A lift cylinder pulls on a lever through a spherical rod end, and this pin joins the two. Measured from the middle, the rod end's ball is bored 35 mm and is 43 mm wide; sleeves of 35 mm bore fill the space from the ball to the outer faces of two 9.5 mm lever plates, 52.4 mm to each side. A cap with a 9 mm central hole for an M8 screw lies on each outer face and has to clamp sleeves and ball together. The pull reaches 11.3 kN, the rod end's ball takes up the swivelling, and 60 pins a year are wanted.

The pin must slide through ball and sleeves yet sit without rattle, so it is turned to 34.98 mm, 0.02 under their bore.

Each lever plate takes 5.65 kN, centred 47.6 mm from the middle, while the ball spreads the pull over 43 mm. The bending moment is 5.65 × (47.6 − 10.8) = 208 N m, which gives about 50 MPa in a 35 mm pin. That is low for 42CrMo4, bought quenched and tempered; the hard bar also resists bruising at the fits.

The length is 104.2 mm, so each end stays 0.3 mm below the plates' outer faces. The caps then bear on the sleeves and not on the pin, and their screws really clamp the stack.

Both ends are tapped M8, 16 mm deep, and have a 1 mm chamfer to lead the pin in. There is no head or shoulder, so it can be driven out from either side.

The part in CadQuery (millimetres):

```python
"""Tail pin. It stands on z = 0 with one end; the middle, from which the brief measures, is at half its length."""

import cadquery as cq

T8 = 7.94
T10 = 9.53
T13 = 12.7
T19 = 19.05
G14, G38, G12, G34 = 13.157, 16.662, 20.955, 26.441  # ISO 228 pipe threads
PITCH = {4: 0.7, 5: 0.8, 6: 1, 8: 1.25, 10: 1.5, 12: 1.75, 16: 2, G14: 1.337, G38: 1.337, G12: 1.814, G34: 1.814}
TUBE_W = 69.85
PIN_D = 35
PIN_FIT = 0.02
PIN_THREAD = 16
FISH_T = T8
TAIL_T = T10
TAIL_IN = TUBE_W / 2 + FISH_T
CHEEK_T = T13
HEAD_IN = 86
HEAD_OUT = HEAD_IN + CHEEK_T
SLIDE_T = T19
ELBOW_IN = 75
ELBOW_CHEEK_T = T10
ELBOW_OUT = ELBOW_IN + ELBOW_CHEEK_T


def blind_tap(d, depth):
    """A blind tapped hole down from the origin; the tap drill goes three pitches deeper."""
    r, end = round(d - PITCH[d] + 0.01, 1) / 2, depth + 3 * PITCH[d]
    points = [(0, 0), (d / 2, 0), (d / 2, -depth), (r, -depth), (r, -end), (0, -end - 0.6 * r)]
    return cq.Workplane("XZ").polyline(points).close().revolve(360, (0, 0, 0), (0, 1, 0))


PIN_SPAN = {"upper": HEAD_OUT, "lower": HEAD_OUT + SLIDE_T, "elbow": ELBOW_OUT, "tail": TAIL_IN + TAIL_T}
PIN_DRAW = 0.3  # each end stays under its cap, so that the screws clamp the sleeves and the ball
PIN_L = {name: 2 * (half - PIN_DRAW) for name, half in PIN_SPAN.items()}
length = PIN_L["tail"]

tap = blind_tap(8, PIN_THREAD)

result = (
    cq.Workplane("XY")
    .circle((PIN_D - PIN_FIT) / 2)
    .extrude(length)
    .faces("<Z or >Z")
    .edges()
    .chamfer(1)
    .cut(tap.translate((0, 0, length)))
    .cut(tap.rotate((0, 0, 0), (1, 0, 0), 180))
)
```
